- Frame on a server's front panel; carries a swing-down door and the controls.
- Datum: panel's face, mid-width, chassis underside; x right, y back, z up, in mm.
- Panel threads, M3: (x, z) = (-190, 13), (38, 13), (±190, 167) and (38, 167).
- Door: back face y = -19.5; 3 mm hinge pins at y = -27.3, z = 10.5, held within the door's slots, x = ±211.1 to ±214.2. Its heel sweeps 7.4 round them, past 180°. Magnet 10 x 5 at (-15.4, 168).
- Lock's cam: at x = 17, y from -16.7, turns up to z = 165.5 and must catch.
- Openings: drives x -208 to 18, z 25 to 137; bays x 59 to 205, z 2 to 130. The bay door's stop reaches in beside the bays, to y = -3, at x 52.8 to 56.6, z 14 to 34.
- Control board: face y = -5; screws at x = 83, 142, 180, z = 157.
- Controls, z = 149.5: buttons 12 and 6.6 across at x = 72.5, 91.5; USB 14.4 x 7 at 150.5, 168.5.
- At z = 148: jacks 7 across at 185.5, 199; five lamp tips, 3.6 across, from 105, pitch 7.8.
- 4,000 a year.

So many seats on one part call for a moulding. It is PC-ABS V0, a shallow box with 2 mm walls and 1° of draft, 19 mm deep, which leaves 0.5 mm to the door.

The hinge decides the most. A straight lug at the pin's height would block the door's heel as it swings past 180°. Each lug therefore leaves the face higher up, from z = 18.8 to 27, and hooks down to the pin, so the heel passes beneath. Two side cores form the hooks and their 2.97 mm holes, which grip 3 mm knurled pins.

The drive opening ends at z = 159.5. The cam turns up to 165.5, so 6 mm of it lies behind the face, 0.3 mm clear.

The bay opening starts at x = 52, 0.8 mm clear of the bay door's stop. Its lower edge is at z = 5, so the frame hides the lowest 3 mm of the bottom bay, which misses the brief. A lower edge would cut into the frame's bottom wall. Instead the bays must rise 3.3 mm, to z 5.3 to 133.6, and the opening's top edge must go from z = 132 to 134, still 4 mm below the control board. The frame comes off in any case before a drive in any of the three bays is changed: they are screwed from the sides into a module 135 mm high, too tall for the opening.

Five hollow bosses take the panel screws on 2 mm floors at the back. Three more set the control board at y = -5. The holes for buttons, USB sockets and jacks have 0.3 mm all round; the lamps' holes are 3.55 mm, to grip the light pipe.

The part in FreeCAD (millimetres):

```python
"""Bezel base."""

import math

import FreeCAD as App
import Part
from FreeCAD import Vector

W = 437
H = 176
T = 1
PLASTIC, DRAFT = 2, 1
TIGHT = {2: 1.98, 2.5: 2.48, 3: 2.97}  # moulded holes that hold knurled pins
BEZEL_W = 433
BEZEL_D = 19
HINGE = (-27.3, 10.5)
HINGE_R = 3.3
LUG_X = (211.4, 214)
LUG_Z = 18.8
MAGNET, MAGNET_D, MAGNET_H = (-15.4, 168), 10, 5
BEZEL_SCREWS = [(-190, 13), (38, 13), (-190, 167), (38, 167), (190, 167)]
PANEL_Y, PANEL_Z = -5, 149.5  # face of the control board, and the line of its controls
POWER_X, RESET_X, USB_X, JACK_X = 72.5, 91.5, (150.5, 168.5), (185.5, 199)
POWER_D = 12
RESET_D = 6.6
LAMP_X, LAMP_Z = [105 + 7.8 * i for i in range(5)], 148
PANEL_SCREWS = [(83, 157), (142, 157), (180, 157)]
CAGE_X = -95
TRAY_PITCH = 28.5
CAGE_W = 8 * TRAY_PITCH - T
BAY_X = 132

SIDES = (-1, 1)


def rounded(u, v, r, depth):
    """Wire of a rounded rectangle across the bezel at y = depth."""
    (left, right), (low, high) = u, v
    k = r * (1 - math.sqrt(0.5))

    def line(*points):
        return Part.LineSegment(*[Vector(px, depth, pz) for px, pz in points]).toShape()

    def arc(*points):
        return Part.Arc(*[Vector(px, depth, pz) for px, pz in points]).toShape()

    return Part.Wire([
        line((left + r, low), (right - r, low)),
        arc((right - r, low), (right - k, low + k), (right, low + r)),
        line((right, low + r), (right, high - r)),
        arc((right, high - r), (right - k, high - k), (right - r, high)),
        line((right - r, high), (left + r, high)),
        arc((left + r, high), (left + k, high - k), (left, high - r)),
        line((left, high - r), (left, low + r)),
        arc((left, low + r), (left + k, low + k), (left + r, low)),
    ])


def window(u, v, r):
    """Cutter for a rounded opening through the front."""
    return Part.Face(rounded(u, v, r, -BEZEL_D)).extrude(Vector(0, PLASTIC, 0))


def block(width, height, depth):
    """Drafted block with rounded corners, from y = 0 to the front."""
    sections = []
    for inset, at in ((0, 0), (depth * math.tan(math.radians(DRAFT)), -depth)):
        half_w, half_h = width / 2 - inset, height / 2 - inset
        sections.append(
            rounded((-half_w, half_w), (middle - half_h, middle + half_h), 1 - inset, at)
        )
    return Part.makeLoft(sections, True, True)


def cones(spots, d, start, end, draft):
    """Drafted pegs of diameter d at y = start, narrowing towards y = end."""
    length = abs(end - start)
    r = d / 2 - length * math.tan(math.radians(draft))
    return [
        Part.makeCone(d / 2, r, length, Vector(px, start, pz), Vector(0, end - start, 0))
        for px, pz in spots
    ]


def holes(spots, d, start):
    """Cutters for straight holes through one thickness of plastic."""
    return [
        Part.makeCylinder(d / 2, PLASTIC, Vector(px, start, pz), Vector(0, 1, 0))
        for px, pz in spots
    ]


face, (y, z) = -BEZEL_D + PLASTIC, HINGE
width, height = BEZEL_W + 0.8, H - 0.8
middle = 1 + height / 2

# drafted tray
base = block(width, height, BEZEL_D)
base = base.cut(block(width - 2 * PLASTIC, height - 2 * PLASTIC, -face))

# bosses for the screws and the magnet
bosses = cones(BEZEL_SCREWS, 11, face, 0, DRAFT)
bosses += cones(PANEL_SCREWS, 6, face, PANEL_Y, DRAFT)
bosses += cones([MAGNET], MAGNET_D + 3.2, face, face + MAGNET_H - 0.4, DRAFT)
base = base.fuse(bosses)

# hooked hinge lugs, under which the door's heel swings right round
hook = Vector(-W, y - 2.77448, z + 1.78669)  # where the front edge of the hook meets the barrel
heel = Vector(-W, y + HINGE_R, z)
outline = Part.makePolygon([
    heel,
    Vector(-W, y + HINGE_R, LUG_Z),
    Vector(-W, -BEZEL_D, LUG_Z),
    Vector(-W, -BEZEL_D, 27),
    Vector(-W, y + 1.3, 26.5),
    hook,
])
barrel = Part.Arc(hook, Vector(-W, y, z - HINGE_R), heel).toShape()
lug_profile = Part.Face(Part.Wire(outline.Edges + [barrel])).extrude(Vector(2 * W, 0, 0))
lug_profile = lug_profile.cut(
    Part.makeCylinder(TIGHT[3] / 2, 2 * W, Vector(-W, y, z), Vector(1, 0, 0))
)
root = (LUG_X[1] - LUG_X[0]) / 2
tip = root - (-BEZEL_D - (y - 5)) * math.tan(math.radians(0.5))
lugs = []
for s in SIDES:
    x = s * sum(LUG_X) / 2
    lug = Part.makeWedge(
        x - tip, y - 5, 5, 5, x - root,
        x + tip, -BEZEL_D, 30, 30, x + root,
    )
    lugs.append(lug.common(lug_profile))
base = base.fuse(lugs)

# openings in the front
openings = [
    window((CAGE_X - CAGE_W / 2 - 1, 44), (22, 159.5), 2),
    window((52, BAY_X + 74), (5, 132), 2),
]
play = 0.6
for x in USB_X:
    half_w, half_h = (14.4 + play) / 2, (7 + play) / 2
    openings.append(window((x - half_w, x + half_w), (PANEL_Z - half_h, PANEL_Z + half_h), 1))
for spots, d in (
    ([(POWER_X, PANEL_Z)], POWER_D + play),
    ([(RESET_X, PANEL_Z)], RESET_D + play),
    ([(x, LAMP_Z) for x in JACK_X], 7 + play),
    ([(x, LAMP_Z) for x in LAMP_X], 3.55),
):
    openings += holes(spots, d, -BEZEL_D)
base = base.cut(openings)

# screw holes and magnet pocket
base = base.cut(cones(BEZEL_SCREWS, 7.4, -BEZEL_D, -PLASTIC, DRAFT))
base = base.cut(holes(BEZEL_SCREWS, 4, -PLASTIC))
base = base.cut(cones(PANEL_SCREWS, 2.4, PANEL_Y, face + 1, 0.5))
base = base.cut(cones([MAGNET], MAGNET_D + 0.1, MAGNET_H - BEZEL_D, -BEZEL_D, -0.5))

result = base.removeSplitter()
Part.show(result)
```
